- Carries the cables through the hollow gear unit of a welding arm's first joint and keeps them out of the grease.
- Datum: the tube's lower end, at the bottom of a 40 mm bore, 18 deep, in the turning part of the arm. The tube turns with that part at up to 40 rpm, ±170°.
- Above, a gear with a 42 mm bore spins round it at up to 1,460 rpm.
- A lip seal for a 40 mm shaft runs on it from 105 to 112.
- The cables leave into the open base above 125.
- Two cables of 16 and 13 mm pass through side by side and twist.
- 40 a year.

The seal sets the outside at 40 mm, which also leaves 1 mm of air to the fast gear. The cables need 16 + 13 = 29 mm side by side. A 35 mm bore gives them room to twist and leaves a 2.5 mm wall.

The tube carries no load, but a seal lip would wear a groove in plastic or aluminium. It is turned from C45 and blackened against rust.

The lowest 18 mm are 40.06 in diameter and press into the 40 mm bore. This holds the tube without screws, for which there is no room, and shuts the joint to grease. Above the seat it is 40 mm up to 120, 8 mm past the seal. At 125 mm long it ends 13 mm past the seal. Chamfers of 0.5 mm inside both ends spare the cables, and one outside the lower end starts the tube in its bore. The seal goes on over the upper end, where such a chamfer would not spare its lip: it would leave the end 39 mm across, and a lip for a 40 mm shaft needs a slim taper that starts at 37, 2 mm less. So the last 5 mm taper from 40 to 37 mm, and the edge where the taper meets the 40 mm is polished round. The model still has this edge sharp. The taper takes 1.5 mm of the wall and the inner chamfer 0.5 mm, which leaves a flat rim of 0.5 mm. A 36 mm bore would leave a knife edge there.

The model, in CadQuery:

```python
"""J1 cable tube."""

import cadquery as cq

PRESS = 0.06
LEAD_IN = 0.5
TUBE, BORE, LENGTH = 40, 35, 125
TUBE_GRIP = 18
SEAL_TIP, SEAL_TAPER = 37, 5  # the upper end's diameter and taper, over which the seal's lip goes on; polished

grip_r, tube_r, bore_r = (TUBE + PRESS) / 2, TUBE / 2, BORE / 2

# Half section (r, z): up the outside, down the bore
profile = [
    (grip_r - LEAD_IN, 0),
    (grip_r, LEAD_IN),
    (grip_r, TUBE_GRIP),
    (tube_r, TUBE_GRIP),
    (tube_r, LENGTH - SEAL_TAPER),
    (SEAL_TIP / 2, LENGTH),
    (bore_r + LEAD_IN, LENGTH),
    (bore_r, LENGTH - LEAD_IN),
    (bore_r, LEAD_IN),
    (bore_r + LEAD_IN, 0),
]

result = cq.Workplane("XZ").polyline(profile).close().revolve(360, (0, 0, 0), (0, 1, 0))
```
